A gearmotor turns a satellite's boom reel through one pair of spur gears; this is the larger gear.

- The pinion is stainless steel: module 1, 18 teeth, 20 degree pressure angle, 7 mm wide. The centres are 45 mm apart.
- The reel must turn at a quarter of the pinion's speed.
- The reel's shaft is 8 mm in diameter, with a flat 12 mm long and 0.5 mm deep at its end. From the plane of this gear's inner face, 13.5 mm of shaft is left.
- Peak torque on the shaft: 0.9 N m, both ways, at 15 rpm.
- It works in vacuum with a trace of grease, must not seize on the pinion, and has to come off for service.
- Every gram counts. One a year.

A quarter of the speed from 18 teeth takes 72, and at module 1 the centres are then (18 + 72) / 2 = 45 mm apart, as asked.

Stainless on stainless tends to seize in vacuum, so the wheel is phosphor bronze. The teeth carry 0.9 / 0.036 = 25 N. On a 6 mm face that bends them with roughly 10 MPa, so width isn't critical; 6 mm lies within the pinion's 7 mm and allows some misalignment.

A hub 20 mm in diameter and 7.5 mm long uses up the 13.5 mm of shaft. It holds an M4 set screw, which bears on the flat and comes out for service.

Six 12 mm holes in the web take off about 36 g. Rim, face and bore are turned in one set-up, and the teeth are hobbed on that bore, so they run true to the shaft. The teeth are thinned slightly for backlash.

The model, in CadQuery:

```python
"""Wheel."""

from math import atan, cos, degrees, pi, radians, sin, sqrt, tan
import cadquery as cq

JOURNAL = 8
EDGE = 0.5  # lead-in chamfers
MODULE = 1
WHEEL_TEETH = 72
BACKLASH = 0.06
WHEEL_W = 6
WHEEL_HUB = (20, 7.5)
WHEEL_HOLES = 44, 6, 12  # circle, count and diameter


def polar(r, angle):
    return r * cos(radians(angle)), r * sin(radians(angle))


def teeth(count):
    """An involute outline, 20 degrees, with a tooth on +x."""
    pitch, angle = MODULE * count / 2, radians(20)
    base, root, tip = pitch * cos(angle), pitch - 1.25 * MODULE, pitch + MODULE

    def half(r):
        roll = sqrt(r * r / base / base - 1)
        return degrees((pi / 2 - BACKLASH / MODULE) / count + tan(angle) - angle - roll + atan(roll))

    flank = (root + tip) / 2
    outline = cq.Workplane("XY").moveTo(*polar(root, -half(root)))
    for k in range(count):
        middle, gap = 360 * k / count, 180 / count
        outline = (
            outline
            .threePointArc(polar(flank, middle - half(flank)), polar(tip, middle - half(tip)))
            .threePointArc(polar(tip, middle), polar(tip, middle + half(tip)))
            .threePointArc(polar(flank, middle + half(flank)), polar(root, middle + half(root)))
            .threePointArc(polar(root, middle + gap), polar(root, middle + 2 * gap - half(root)))
        )
    return outline.close()


def make_wheel():
    top = WHEEL_W + WHEEL_HUB[1]
    set_screw = (
        cq.Workplane("YZ", origin=(-WHEEL_HUB[0] / 2, 0, top - WHEEL_HUB[1] / 2))
        .circle(4 / 2)
        .extrude(WHEEL_HUB[0] / 2)
    )
    return (
        teeth(WHEEL_TEETH)
        .extrude(WHEEL_W)
        .faces(">Z").workplane()
        .circle(WHEEL_HUB[0] / 2)
        .extrude(WHEEL_HUB[1])
        .faces(">Z").workplane()
        .hole(JOURNAL)
        .faces(">Z").edges()
        .chamfer(EDGE)
        .faces("<Z").edges(cq.selectors.NearestToPointSelector((0, 0, 0)))
        .chamfer(EDGE)
        .faces("<Z").workplane()
        .polarArray(WHEEL_HOLES[0] / 2, 0, 360, WHEEL_HOLES[1])
        .hole(WHEEL_HOLES[2])
        .cut(set_screw)
    )


result = make_wheel()
```
